This platform lifts 0.5 kg racks by 20 mm, and takes 70 N if one snags. Heights are over the floor, lift down. A 59.8 mm wide, 1 mm rubber facing is bonded on top and ends at 51.3. A turning nut between 26.5 and 33.3 drives the platform: 44 × 8 (P4) trapezoidal, right-hand. A fixed 34.7 mm tube, up to 42.5, guides it, and a code reader looks up through the middle. Two 3.8 mm screw heads on the tube, at 32 on ±x, reach 19.15 mm from the axis; they must prevent turning and end the stroke. A surrounding ring has a 58.5 mm bore from 47.2 to 48.7, and 61 mm above. It hangs on a collar, top at 37.2, held by M2 screws 25.6 mm out on ±y. On −y, a 12.7 mm wide duct and switch pass through, 11 high, with the plunger at 11.7. 150 a year.

The piece is round with a thread, so it is turned, then milled. PA12 takes the facing's glue.

The 35 mm bore slides on the tube with 0.15 mm a side and keeps the reader's view open. The stem reaches down to 6.5 mm, so that at full height its end is level with the nut's underside and the thread still fills the nut. Behind the thread's root 2.25 mm of wall remains.

Two 4 mm slots, from 10 to 35 mm, run over the screw heads. Their lower ends stop the lift at the top. At 70 N each takes 35 / (3.8 × 1.65) = 5.6 MPa.

The head is 58 mm across, with a 60.4 mm rim that stays 0.6 mm above the surrounding ring's lip. The collar's screws enter from below, in holes tapped from the top, where the facing covers them. A 14 mm gate in the stem clears duct and switch, and its roof at 11.7 mm works the plunger.

The part in build123d (millimetres):

```python
"""Inner ring: the platform, with its threaded stem."""

from math import cos, radians, sin, tan
from build123d import *

def polar(r, angle):
    return r * cos(radians(angle)), r * sin(radians(angle))


RING_Z = 51.3
INNER_R = 30.2
BORE_R = 17.5
RING_CHAMFER = 0.5
STAGE = 10  # stroke of each ring against the one around it
FACING_T = 1
HEAD_R = 29
RIM_T = 1
RIM_GAP = 0.6
LIP_T = 1.5
FACING_Z = RING_Z - FACING_T
LIP_Z = FACING_Z - RIM_T - RIM_GAP - LIP_T
HEAD_Z = LIP_Z - STAGE
COLLAR_TAP = 5
TAP_RELIEF_D = 2.4
DOG_R = 25.6
DOG_ANGLES = (90, 270)
COLLAR_SCREWS = [polar(DOG_R, a) for a in DOG_ANGLES]
PITCH, FLANK, GROOVE_TIP, GROOVE_PAST, LEAD_IN = 4, 15, 1.5, 1.25, 1  # the groove's floor lies GROOVE_PAST beyond the pitch line
STEM_THREAD_R, STEM_STARTS = 21, 2  # pitch radius
STEM_LEAD = PITCH * STEM_STARTS
STEM_Z, STEM_THREAD_Z = 6.5, HEAD_Z - 1.5 * PITCH  # inner ring
KEY_SCREW_Z = 32
SLOT_W = 4
SLOT_SPARE = 1
GATE_W, GATE_Z = 14, 11.7  # the opening for home switch and reader lead


def level(z):
    return z if isinstance(z, Plane) else Plane.XY.offset(z)


def discs(points, d, z=0):
    with BuildSketch(level(z)) as circles:
        with Locations(points):
            Circle(d / 2)
    return circles.sketch


def pads(points, w, h, z=0, r=0):
    with BuildSketch(level(z)) as rectangles:
        with Locations(points):
            RectangleRounded(w, h, r) if r else Rectangle(w, h)
    return rectangles.sketch


def figure(points, z=0):
    area = sum(a[0] * b[1] - a[1] * b[0] for a, b in zip(points, [*points[1:], points[0]]))
    with BuildSketch(level(z)) as polygon:
        Polygon(*(points if area > 0 else points[::-1]), align=None)
    return polygon.sketch


def section(points):
    """A turned piece's half section, as (radius, height)."""
    return figure(points, Plane.XZ)


def bar(a, b, w, z=0):
    with BuildSketch(level(z)) as slot:
        SlotCenterPoint(((a[0] + b[0]) / 2, (a[1] + b[1]) / 2), b, w)
    return slot.sketch


def grooves(pitch_r, lead, z0, z1, inside=False):
    """The turns of a right-hand trapezoidal groove from z0 to z1. Nut and screw lie half a pitch apart."""
    way, depth = (1 if inside else -1), 2 * GROOVE_PAST + 0.1
    floor, mouth = pitch_r + way * GROOVE_PAST, GROOVE_TIP / 2 + depth * tan(radians(FLANK))
    profile = section([(floor, -GROOVE_TIP / 2), (floor, GROOVE_TIP / 2), (floor - way * depth, mouth), (floor - way * depth, -mouth)])
    turn = Solid.sweep(profile.face(), Wire([Edge.make_helix(lead, lead, pitch_r)]), is_frenet=True)
    starts = [PITCH * (k + 0.5 * inside) for k in range(int(RING_Z // PITCH))]
    return [Pos(0, 0, z) * turn for z in starts if z0 - lead - mouth < z < z1 + mouth]


C = RING_CHAMFER
STEM_R, STEM_ROOT_R = STEM_THREAD_R + PITCH / 4, STEM_THREAD_R - GROOVE_PAST
STEM_NECK_R = STEM_ROOT_R - 0.1
STEM_BLANK = [(STEM_NECK_R, STEM_Z), (STEM_R, STEM_Z + LEAD_IN), (STEM_R, STEM_THREAD_Z - LEAD_IN), (STEM_NECK_R, STEM_THREAD_Z), (STEM_NECK_R, HEAD_Z)]
HEAD_OUTSIDE = [(HEAD_R - C, HEAD_Z), (HEAD_R, HEAD_Z + C), (HEAD_R, FACING_Z - RIM_T), (INNER_R, FACING_Z - RIM_T), (INNER_R, FACING_Z)]

with BuildPart() as ring:
    revolve(section([(BORE_R + 0.4, STEM_Z), *STEM_BLANK, (BORE_R, HEAD_Z), (BORE_R, STEM_Z + 0.4)]))
    for turn in grooves(STEM_THREAD_R, STEM_LEAD, STEM_Z, STEM_THREAD_Z):
        add(turn, mode=Mode.SUBTRACT)
    revolve(section([(BORE_R, HEAD_Z), *HEAD_OUTSIDE, (BORE_R, FACING_Z)]))
    extrude(bar((0, KEY_SCREW_Z - 2 * STAGE), (0, KEY_SCREW_Z + SLOT_SPARE), SLOT_W, Plane.YZ), INNER_R, both=True, mode=Mode.SUBTRACT)
    extrude(pads([(0, -STEM_THREAD_R)], GATE_W, GATE_W, STEM_Z), GATE_Z - STEM_Z, mode=Mode.SUBTRACT)
    # the collar's screw holes are tapped from the top, where the facing covers them
    extrude(discs(COLLAR_SCREWS, 2, HEAD_Z), COLLAR_TAP, mode=Mode.SUBTRACT)
    extrude(discs(COLLAR_SCREWS, TAP_RELIEF_D, HEAD_Z + COLLAR_TAP), FACING_Z - HEAD_Z, mode=Mode.SUBTRACT)

result = ring.part
```
